This plate joins a brushless motor to the end of a hexacopter's arm. Take the motor's axis as the datum, x along the arm.

Below, two tube clamps hold the plate with M2.5 bolts at (±27, ±12.5). Above sits the motor: a 44 mm base with four M3 threads on a 25 mm circle, at 0, 90, 180 and 270 degrees. Its turning shaft ends flush with the mounting face. Some crews fit a smaller motor, with M3 holes 19 and 25 mm apart on a cross at 45 degrees. The motor's 11.5 x 5.2 mm plug must stand in the plate at (10, 12.8), long side along the arm, so that no lead lies on a cut edge.

Thrust is 21 N, torque 0.4 N m, and somebody may push the motor down with 32 N. The plate should not let the motor rock. Six per aircraft, 1,800 a year.

The motor pulls in the middle of a 54 mm span between clamps. With 32 N the bending moment is 32 x 54 / 4 = 432 N mm. The most stressed section runs across the shaft hole and two motor holes, where 32.6 mm of width is left. At 2 mm thick that gives 20 MPa, so stiffness against rocking, not strength, favours 6061-T6 over a glass laminate.

The plate is routed from sheet with all its holes in one set-up. It is 70 mm long and 32 mm wide over the clamps, and swells to a 48 mm disc that supports the whole motor base.

A 9 mm centre hole keeps the turning shaft's end off the plate. Four 3.2 mm holes take the standard motor, and four more between them the smaller one. The plug's window is 12.1 x 5.8 mm, 0.3 mm clear all round.

The part in build123d (millimetres):

```python
"""Motor plate."""

from math import cos, radians, sin
from build123d import *

M3_CLEAR = 3.2
M25_CLEAR = 2.7
CLAMP_BOLTS = 25
TIP_CLAMP = 27
MOUNT_L, MOUNT_W, MOUNT_END_R, MOUNT_DISC = 70, 32, 36, 48
MOTOR_PLATE_T = 2
MOTOR_BOLTS, SPARE_BOLTS, SHAFT_HOLE = 25, (19, 25), 9  # the motors' M3 crosses: 25 x 25 for 41 mm stators, and between its holes 19 x 25 for 35 mm ones
MR30 = (11.5, 5.2)
PHASE_X = 10
PHASE_Y = 12.8
SIDES = (-1, 1)


def polar(r, angle, about=(0, 0)):
    return about[0] + r * cos(radians(angle)), about[1] + r * sin(radians(angle))


def quartered(points):
    return [(sx * x, sy * y) for x, y in points for sx in SIDES for sy in SIDES]


def grid(size, about=(0, 0)):
    return [(about[0] + x, about[1] + y) for x, y in quartered([(size[0] / 2, size[1] / 2)])]


TIP_BOLTS = grid((2 * TIP_CLAMP, CLAMP_BOLTS))
MOTOR_HOLES = [polar(MOTOR_BOLTS / 2, 90 * n) for n in range(4)]


def mount_outline(disc=0):
    with BuildSketch() as outline:
        Rectangle(MOUNT_L + 2, MOUNT_W)
        for s in SIDES:
            with Locations((s * (MOUNT_L / 2 - MOUNT_END_R), 0)):
                Circle(MOUNT_END_R, mode=Mode.INTERSECT)
        if disc:
            Circle(disc / 2)
        fillet([v for v in outline.vertices() if abs(abs(v.Y) - MOUNT_W / 2) < 0.01], 3)
    return outline.sketch


with BuildPart() as plate:
    extrude(mount_outline(MOUNT_DISC), amount=MOTOR_PLATE_T)
    with BuildSketch(), Locations((PHASE_X, PHASE_Y)):
        RectangleRounded(MR30[0] + 0.6, MR30[1] + 0.6, 1.3)
    extrude(amount=MOTOR_PLATE_T, mode=Mode.SUBTRACT)
    Hole(SHAFT_HOLE / 2)
    with Locations(*MOTOR_HOLES, *[polar(SPARE_BOLTS[n % 2] / 2, 45 + 90 * n) for n in range(4)]):
        Hole(M3_CLEAR / 2)
    with Locations(*TIP_BOLTS):
        Hole(M25_CLEAR / 2)

result = plate.part
```
